One side of a robot's elbow housing is open for assembly and needs a lid that keeps fingers away from the motors and leads.

Measure from the elbow axis, x forward and z up. The housing's flat face has M4 threads at (37, 137), (-101, 89), (-101, 33) and (43, 54). The opening runs from x = -105 to 42, and its top is an arc of 226 mm radius about (45, -80); the face itself ends at 231 mm radius, and at x = 54 in front. Below, a round bearing boss of 61.5 mm radius about the axis stands 3 mm proud of the face. The upper arm's cheek sweeps past 6 mm from the face.

The lid itself must be earthed: an M4 ring lug sits on its inside at (-50, 96). It carries no load. It comes off for service. Quantity: 200 a year.

With 6 mm to the passing cheek, the lid has to be flat and thin. I cut it from 2 mm 5052 sheet. A button-head M4 adds 2.2 mm, which leaves 1.8 mm of air.

The upper edge follows an arc of 228.5 mm radius. That laps the opening by 2.5 mm and stays as far inside the edge of the face. Below, a hollow of 62.5 mm radius passes the bearing boss with 1 mm to spare, so the lid drops on without touching the bearing's housing.

All five holes are 4.5 mm, for M4. The fifth, at (-50, 96), takes the earth screw. Laser cutting makes outline and holes in one pass and needs no tool, which suits 200 a year. After tumbling, the lid is painted except around the earth hole, where the lug needs bare metal.

CAD program (build123d, mm):

```python
"""Far elbow cover. Its origin is on the elbow axis, with x forward and y up (the brief's z). The face at z = 2 lies on the housing and takes the earth lug; z = 0 is the outside."""

import math
from typing import NamedTuple
from build123d import *

LEAD = 0.5  # lead-in chamfer
PITCH = {3: 0.5, 4: 0.7, 5: 0.8, 6: 1, 8: 1.25, 9: 0.75, 10: 1.5, 16: 2}
CLEAR = {3: 3.4, 4: 4.5, 5: 5.5, 6: 6.6, 8: 9, 10: 11}


def at_z(z):
    return Plane.XY.offset(z)


def polar(r, angle):
    return r * math.cos(math.radians(angle)), r * math.sin(math.radians(angle))


def normal(a, b):
    """Angle of the outward normal on the tangent from circle a to circle b."""
    return math.degrees(math.atan2(b[1] - a[1], b[0] - a[0]) - math.acos(max(-1, min(1, round((a[2] - b[2]) / math.dist(a[:2], b[:2]), 12)))))


def rim(circle, angle, inset=0):
    du, dv = polar(circle[2] - inset, angle)
    return circle[0] + du, circle[1] + dv


def within(circle, u, r):
    """The circle of radius r at u that touches the top of a larger one from inside."""
    return u, circle[1] + math.sqrt((circle[2] - r) ** 2 - (u - circle[0]) ** 2), r


def corners(points):
    """Circles for an anticlockwise polygon whose corners are (u, v) or (u, v, radius)."""
    circles = []
    for before, (u, v, *r), after in zip(points[-1:] + points[:-1], points, points[1:] + points[:1]):
        a, b = normal((*before[:2], 0), (u, v, 0)), normal((u, v, 0), (*after[:2], 0))
        turn = (b - a + 180) % 360 - 180
        radius = math.copysign(r[0], turn) if r else 0
        circles.append((*rim((u, v, -radius / math.cos(math.radians(turn / 2))), a + turn / 2), radius))
    return circles


def wrap(circles, inset=0):
    """For each circle of an outline: where the outline meets it, the middle of its arc, and where it leaves."""
    spans = []
    for before, circle, after in zip(circles[-1:] + circles[:-1], circles, circles[1:] + circles[:1]):
        a, b = normal(before, circle), normal(circle, after)
        turn = (b - a) % 360 if circle[2] >= 0 else -((a - b) % 360)
        spans.append([rim(circle, a + turn * t, inset) for t in (0, 0.5, 1)])
    return spans


def outline(circles, plane=Plane.XY, inset=0):
    """The sketch inside a band laid anticlockwise round circles (u, v, r); a negative r is a hollow."""
    spans, edges = wrap(circles, inset), []
    for (start, middle, end), after in zip(spans, spans[1:] + spans[:1]):
        if math.dist(start, middle) > 1e-4:
            edges.append(Edge.make_three_point_arc(start, middle, end))
        if math.dist(end, after[0]) > 1e-3:
            edges.append(Edge.make_line(end, after[0]))
    return plane * Face(Wire(edges))


class Holes(NamedTuple):
    """Like holes in a face. kind: drill, flat (bottom), ream, bore (a seat with lead-in), tap (blind) or tap through. way -1 enters from behind the plane."""
    plane: Plane
    points: list
    kind: str
    d: float
    depth: float
    way: int = 1
    lead: float = LEAD

    def mouths(self, lift=0):
        return [Plane(self.plane.from_local_coords((u, v, self.way * lift)), self.plane.x_dir, self.plane.z_dir * self.way) for u, v in self.points]

    def seats(self, frame=Pos(), lift=0):
        return [frame * mouth.location for mouth in self.mouths(lift)]

    def threads(self):
        return [{"male": False, "d": self.d, "pitch": PITCH[self.d], "from": list(a.origin), "to": list(b.origin)} for a, b in zip(self.mouths(), self.mouths(-self.depth))]

    @property
    def drilled(self):
        return self.depth + 3 * PITCH[self.d] if self.kind == "tap" else self.depth


def sink(*patterns):
    """Cuts patterns of holes into the part that is being built."""
    for holes in patterns:
        r, floor = holes.d / 2, [(0, -holes.depth)]
        if holes.kind == "tap":
            core = r - PITCH[holes.d] / 2
            floor = [(0, -holes.drilled), (core, -holes.drilled), (core, -holes.depth)]
        mouth = [(r, -holes.lead), (r + holes.lead, 0)] if holes.kind == "bore" else [(r, 0)]
        cutter = Solid.revolve(outline(corners([*floor, (r, -holes.depth), *mouth, (0, 0)]), Plane.XZ), 360, Axis.Z)
        add([cutter.moved(seat) for seat in holes.seats()], mode=Mode.SUBTRACT)


def make_flat(circles, thickness, *patterns):
    """A piece cut from sheet."""
    with BuildPart() as part:
        extrude(outline(circles), thickness, dir=(0, 0, 1))
        sink(*patterns)
    return part.part


def pierced(thickness, points, d, kind="drill"):
    return Holes(at_z(thickness), points, kind, d, thickness)


ELBOW_BOSS = {-1: 51, 1: 61.5}  # round the reducer and round the support bearing
ROOF = (45, -80, 233)
SIDE_EDGE = (*ROOF[:2], ROOF[2] - 4.5)
SIDE_PLATES = {side: [front, within(SIDE_EDGE, 38, 6), SIDE_EDGE, within(SIDE_EDGE, -100, 7.5), (-100, 34, 7.5), (x, 30.5, 4), (0, 0, -ELBOW_BOSS[side] - 1)] for side, front, x in ((-1, (39, 42, 5), -48), (1, (44, 52, 5), -60))}
SIDE_T, SIDE_POINTS = 2, {side: [(37, 137), (-101, 89), (-101, 33), front] for side, front in ((-1, (37, 45)), (1, (43, 54)))}
SIDE_HOLES = {side: pierced(SIDE_T, points, CLEAR[4]) for side, points in SIDE_POINTS.items()}
SIDE_EARTH = pierced(SIDE_T, [(-50, 96)], CLEAR[4])

result = make_flat(SIDE_PLATES[1], SIDE_T, SIDE_HOLES[1], SIDE_EARTH)
```
